Four welded channel beams clamp a transformer's core, and each needs four stiffeners in its open side, 1920 a year in all, to stop the flanges bending away from the web. The flanges are 165 mm apart inside and reach 73 mm out from the web's face, with a fillet weld running along both inner corners; the stiffeners stand 84 and 545 mm to each side of the beam's middle. The hardest load comes on the upper beams, where coil-pressing screws push the lower flange upward with up to 18 kN each, 38 mm from the web's face and about 60 mm along from the nearest stiffener, and spanners must still reach those screws from the open side.

A screw pushing on a flange 38 mm from the web tries to fold the flange. An upright plate across the channel takes that as bending in its own plane, where it is deep and stiff.

The rib is cut from 8 mm S355 plate, which welds readily to the beam. It fills the channel, 165 mm high and 73 mm wide, so it ties both flanges to the web right out to their edges. It does not project beyond them into the spanner's way.

The two corners at the web are cut off by 10 mm, so the long welds between web and flanges pass behind the rib without a break. That leaves 145 mm of height against the web. If one rib takes a whole screw, the stress there is 18,000 × 38 / (8 × 145² / 6) = 24 MPa.

The model, in build123d:

```python
"""Rib."""

from build123d import *

BEAM_H = 185
WEB_T = 14
FLANGE_T = 10
WEB_X, FLANGE_X = 145, 232  # back of the web, edge of the flanges
WEB_FACE = WEB_X + WEB_T
RIB_T = 8
RIB_SNIPE = 10


def plate(outline, thickness):
    with BuildPart() as p:
        with BuildSketch():
            Polygon(*outline, align=None)
        extrude(amount=thickness)
    return p.part


width = FLANGE_X - WEB_FACE

high, snipe = BEAM_H - 2 * FLANGE_T, RIB_SNIPE

result = plate(((snipe, 0), (width, 0), (width, high), (snipe, high), (0, high - snipe), (0, snipe)), RIB_T)
```
